The front fixing of a drone's right rotor boom goes up through the wing just ahead of the main spar. Your part carries its aluminium bush there. The bush is 13 mm in diameter, stands at y = 440, 413 mm from the centreline, and leans 2° from the chord plane's normal. The wing is about 29 mm deep inside its skins at that point, and its leading edge is at y = 387.

Behind the bush the spar is a channel that opens forward: flange tips at y = 448.4, inside of the web at y = 459.4, about 27 mm high inside.

A rotor or a hard landing pushes the bush up with 240 N; the other rotor can pull it down with 140 N. Landing also rolls the boom with 3.5 N m, shared with a second fixing. Everything is bonded, with 0.15 mm for adhesive. 150 a year, for the right side only.

The force enters at a round bush and has to reach a thin channel and two skins, so the piece is a pillar, a foot and a web in one. That shape is awkward to cut but simple to sinter, and PA12 bonds to all its neighbours.

The pillar is 17 mm in diameter round a 13.3 mm bore. Over its 28 mm or so of height the bond has about 1,150 mm², so 240 N gives only 0.2 MPa.

Roll would rock a narrow rib on the spar. The foot therefore fills the channel for 44 mm along the span, and a 16 mm wide block joins it to the pillar. Two pockets in the foot's front take out material beside that block. Ahead of the pillar a 3 mm web runs toward the leading edge and ties the upper and lower skins together.

The foot and its block stand 0.15 mm off the web, and 0.15 mm off both flanges at the foot's outboard end, where the channel is lowest. A closer fit, with 0.05 mm at the flanges and 0.1 mm at the web, would fall short of the wanted bond by 0.1 mm and 0.05 mm. The foot is level and the channel tapers, so at the inboard end the bond grows to about 0.3 mm at the bottom and 0.5 mm at the top. A paste adhesive fills that.

The part in CadQuery (millimetres):

```python
"""Right nose rib."""

import math
import cadquery as cq

BOND = 0.15
WING_WALL = 0.5
EDGE = 0.6  # half the thickness of a trailing edge
WING_ROOT, WING_TIP = 135, 1150  # root stubs and winglets are bonded on
ROOT_LEAD, TIP_LEAD, TRAIL = 364, 448, 632
WING_THICK, WING_CAMBER, INCIDENCE, TRAIL_Z = 0.125, 0.025, 2, 236
BOOM_X = 413
BOOM_Z = 211
SPAR_CHORD, SPAR_FLANGE, SPAR_SHEET, SPAR_ROOT = 0.30, -12, 1.0, 140  # a channel; a negative flange points forward
SPAR_TO, SPAR_BEND = 1132, 1.0
BOOM_SCREW_Y = 440
BOOM_BUSH_D = 13
PILLAR_D = 17
RIB_INSET = WING_WALL + BOND

# z = 0 is the chord plane of both wings
BOOM_IN_WING = cq.Location((0, TRAIL, 0), (1, 0, 0), INCIDENCE) * cq.Location((BOOM_X, -TRAIL, BOOM_Z - TRAIL_Z))


def mix(a, b, t):
    return a + (b - a) * t


def brick(x0, x1, y0, y1, z0, z1):
    return cq.Workplane(origin=(x0, y0, z0)).box(x1 - x0, y1 - y0, z1 - z0, centered=False)


def boom_peg(y, d, length):
    """A cylinder that stands square to the boom."""
    return cq.Workplane(cq.Plane(BOOM_IN_WING * cq.Location((0, y, 0)))).circle(d / 2).extrude(length)


def wing_lead(x):
    return mix(ROOT_LEAD, TIP_LEAD, (x - WING_ROOT) / (WING_TIP - WING_ROOT))


def foil_point(x, f, side, inset=0.0):
    """The point at the fraction f of a NACA four-digit section: upper side 1, lower -1, camber line 0."""
    lead = wing_lead(x)
    chord = TRAIL - lead

    def height(g):
        half = 5 * WING_THICK * (0.2969 * math.sqrt(g) - 0.126 * g - 0.3516 * g ** 2 + 0.2843 * g ** 3 - 0.1036 * g ** 4)
        return chord * WING_CAMBER * (1 - ((g - 0.4) / (0.4 if g < 0.4 else 0.6)) ** 2) + side * (chord * half + EDGE * g)

    point = cq.Vector(x, lead + f * chord, height(f))
    if not inset:
        return point
    inward = cq.Vector(0, side * (height(f + 1e-6) - height(f)), -side * chord * 1e-6).normalized()
    return point + inward * inset


def skin_z(x, y, side):
    lead = wing_lead(x)
    return foil_point(x, (y - lead) / (TRAIL - lead), side).z


def foil_side(x, side, inset, front, back):
    return [foil_point(x, mix(math.sqrt(front), math.sqrt(back), k / 14) ** 2, side, inset) for k in range(15)]


def curve(points):
    return cq.Edge.makeSpline(points, parameters=list(range(len(points))))


def foil_wire(x, inset, front, back):
    upper, lower = (foil_side(x, side, inset, front, back) for side in (1, -1))
    return cq.Wire.assembleEdges([
        curve(upper),
        cq.Edge.makeLine(upper[-1], lower[-1]),
        curve(lower[::-1]),
        cq.Edge.makeLine(lower[0], upper[0]),
    ])


def panel(x0, x1, inset, front, back):
    """A stretch of wing between two fractions of the chord."""
    return cq.Solid.makeLoft([foil_wire(x, inset, front, back) for x in (x0, x1)], True)


def spar_lines():
    """The spar's place (x along the outside of its web), its length, and its bottom and top at each end."""
    ends, heights = [], []
    for x in (SPAR_ROOT, SPAR_TO):
        y = foil_point(x, SPAR_CHORD, 0).y + math.copysign(0.1, SPAR_FLANGE)
        ends.append(cq.Vector(x, y, 0))
        heights.append([side * (min(side * skin_z(x, v, side) for v in (y, y + SPAR_FLANGE)) - WING_WALL - 0.08) for side in (-1, 1)])
    span = ends[1] - ends[0]
    return cq.Location(cq.Plane(ends[0], span, cq.Vector(0, 0, 1))), span.Length, heights


def spar_foot(x, half, proud, gauge):
    """A block that fills the channel at x but for the bond, as high as that is gauge further out, and stands proud of its flanges."""
    place, length, heights = spar_lines()
    along = (x - SPAR_ROOT) * length / (SPAR_TO - SPAR_ROOT)
    bottom, top = (mix(heights[0][k], heights[1][k], (along + gauge) / length) + s * (SPAR_SHEET + BOND) for k, s in enumerate((1, -1)))
    block = (
        brick(along - half, along + half, SPAR_FLANGE - proud, -(SPAR_SHEET + BOND), bottom, top)
        .edges("|X and >Y")
        .chamfer(SPAR_BEND)
    )
    return cq.Workplane(obj=block.val().moved(place))


def screw_rib(front, back, half, y):
    """A part rib with the pillar for a boom bush; its wide foot in the spar takes the boom's roll."""
    rib = (
        brick(BOOM_X - half, BOOM_X + half, ROOT_LEAD, TRAIL, -30, 30)
        .union(boom_peg(y, PILLAR_D, 70))
        .intersect(cq.Workplane(obj=panel(BOOM_X - 10, BOOM_X + 10, RIB_INSET, front, back)))
        .union(spar_foot(BOOM_X, 22, 0, 22))
        .union(spar_foot(BOOM_X, 8, 6, 22))
    )
    for x in (BOOM_X - 15, BOOM_X + 15):
        rib = rib.cut(brick(x - 5, x + 5, y, y + 17, -4, 16))
    return rib.cut(boom_peg(y, BOOM_BUSH_D + 2 * BOND, 70))


left_nose_rib = screw_rib(0.045, 0.247, 1.5, BOOM_SCREW_Y)

result = left_nose_rib.mirror("YZ")
```
